A delivery robot drives on two hub wheels over tiles, wood and carpet, in dining rooms and greasy kitchens. Design the tread. It must run quietly, leave no marks and never creep on its rim.

The rim is a finished aluminium casting. It is a cup, open at its inner end, with a turned bore of 137 mm for the motor's magnets. Along the axle, from the wheel's middle, it reaches from −20 to 22 mm. It is 149 mm across at −20 and narrows outward with 1 degree of draft. On it stand 24 ribs along the axle, 2 mm high, from −15 to 16 mm; their width narrows outward from 4.8 to 3.7 mm. The wheel must measure 165 mm over the tread.

Each tyre carries 135 N, and 475 N at worst. The motor's peak torque is 15 N m. We make 4,000 wheels a year.

Creep is the main risk, so the tread is TPU injected straight onto the finished rim; there is no separate ring to stretch on or glue. The mould needs a close-fitting core in the rim's bore: the wall is only 6 mm thick, and 20 MPa of injection pressure would load it with 20 × 74 / 6 = about 250 MPa, while the casting yields at about 160. The TPU flows round all 24 ribs. At peak torque the rim feels 15 N m / 75 mm = 200 N. It comes in where the tread meets the floor, so the ribs near there take most of it. Even one rib alone, 2 mm high and 31 mm long, would press the TPU with only 200 N / 62 mm² = 3.2 MPa, about a tenth of its strength.

The tread spans −20 to 21 mm. It therefore wraps both ends of each rib by 5 mm, which also stops it from walking off sideways.

Between rim and floor there are about 8 mm of TPU, and 6 mm over a rib, enough to soften tile joints. The running face is crowned by 1 mm, so the wheel bears near its middle and turns on the spot with less scrubbing. The mould parts at that crown, the largest diameter. Both shoulders are rounded by 3 mm, to climb edges they meet at an angle.

The part in CadQuery (millimetres):

```python
"""Tyre."""

from math import radians, tan
import cadquery as cq

DRAFT = 1.0
WHEEL_D = 165
RIM_D = 149
RIM_IN = -20
RIM_OUT = 22
RIM_RIBS, RIM_RIB_W, RIM_RIB_H, RIM_RIB_Z = 24, 5, 2, (-15, 16)  # they key the tread round the rim and along it


def slope(length, angle=DRAFT):
    return length * tan(radians(angle))


def rim_r(z):
    return RIM_D / 2 - slope(z - RIM_IN)


def rim_ribs(start=RIM_RIB_Z[0]):
    """As cast they begin at the mouth; there they are turned away, so that the tread wraps both their ends."""
    return (
        cq.Workplane("XY", origin=(0, 0, start))
        .polarArray(rim_r(start), 180 / RIM_RIBS, 360, RIM_RIBS)
        .rect(2 * RIM_RIB_H, RIM_RIB_W + 2 * slope(RIM_IN - start))
        .extrude(RIM_RIB_Z[1] - start, taper=DRAFT)
    )


TREAD = (RIM_IN, RIM_OUT - 1)

low, high = TREAD
sketch = (
    cq.Sketch()
    .arc((WHEEL_D / 2 - 1, low), (WHEEL_D / 2, (low + high) / 2), (WHEEL_D / 2 - 1, high))
    .segment((WHEEL_D / 2 - 1, high), (rim_r(high), high))
    .segment((rim_r(high), high), (rim_r(low), low))
    .segment((rim_r(low), low), (WHEEL_D / 2 - 1, low))
    .assemble()
    .vertices(">X")
    .fillet(3)
    .reset()
)

result = (
    cq.Workplane("XZ")
    .placeSketch(sketch)
    .revolve(360, (0, 0, 0), (0, 1, 0))
    .cut(rim_ribs())
)
```
